At the top of a trailer jack, a thrust bearing pushes up against this piece and so lifts the trailer: 1,500 N at rest, and about 2.2 kN while the jack is cranked at full extension. The bearing's ring is 28 mm across with a 16 mm bore, and the bearing is 9 mm high. A 14.95 mm shaft passes through on the same axis, and a 36 mm washer lies on top. Below, the piece is welded to a tube of 48 mm outside diameter and 2.5 mm wall, and clamps must slide over the joint. It is exposed to weather and salt; 60,000 are made a year.

The piece closes a tube and seats a bearing, so a shallow drawn cup does both. I use S355 sheet of 2.5 mm, the same as the tube's wall. The edges then meet squarely for a butt weld, which can be dressed flush at 48 mm.

The cup is 12 mm high, which leaves 9.5 mm inside for the 9 mm bearing. The outer corner has a radius of 10 mm and the inner one 7.5 mm. That draws easily and leaves a flat underside exactly 28 mm across, so the whole bearing ring is supported.

The hole is 15.5 mm: the shaft turns freely in it, and the washer covers it. The blank is drawn, trimmed and pierced, and the cap is zinc plated together with its tube.

The part in CadQuery (millimetres):

```python
"""Tube cap. It rests on the thrust bearing; the origin is the middle of its top."""

import cadquery as cq

TUBE_D = 48
DOME_R = 10
CAP_H = 12
TUBE_WALL, DOME_HOLE = 2.5, 15.5


def cap_form(skin, height=CAP_H):
    """The room inside the cap or, with the sheet as skin, its outside."""
    return (
        cq.Workplane("XY", origin=(0, 0, skin - TUBE_WALL))
        .circle(TUBE_D / 2 - TUBE_WALL + skin)
        .extrude(-(height - TUBE_WALL + skin))
        .faces(">Z")
        .edges()
        .fillet(DOME_R - TUBE_WALL + skin)
    )


cap = (
    cap_form(TUBE_WALL)
    .cut(cap_form(0))
    .faces(">Z")
    .workplane()
    .hole(DOME_HOLE)
)

result = cap
```
